A 1.5 kg drone battery is strapped against a flat carbon tray and must not slide in flight or when the drone lands hard. Design what goes between them.

From the tray's centre, two straps pass through slots whose inner edges are at y ±14.25 mm, from x ±26 to ±68 mm. Keep the slots open. Screw heads stand near the tray's ends, the nearest centred at x ±117.5 mm; stay clear of them. The pack is up to 170 mm long and 50 mm wide.

The part stays on the tray when the battery is changed. It sees rain, sun and wet grass, and at 3 g the battery pulls 45 N against its straps. Make it cheap to replace; we need 800 a year.

Friction under strap tension is all this part must supply, so a plain rubber strip will do. EPDM stands rain and sun. An adhesive back keeps it on the tray during battery changes and needs no holes.

It is 161 mm long, which supports nearly the whole pack. The 26 mm width fits between the strap slots with 1.25 mm to spare on each side. It is 3 mm thick and ends well short of the screw heads.

I cut it from self-adhesive strip with a steel-rule die. The die is cheap, makes the outline in one stroke and suits a flat part with no other features. The corners have a 0.5 mm radius.

The part in build123d (millimetres):

```python
"""Grip pad, drawn about its own centre, which sits 4.5 mm nearer the drone's nose than the tray's centre."""

from build123d import *

PAD_L = 161
PAD_W = 26
PAD_R = 0.5
PAD_T = 3

with BuildPart() as pad:
    with BuildSketch():
        RectangleRounded(PAD_L, PAD_W, PAD_R)
    extrude(amount=PAD_T)

result = pad.part
```
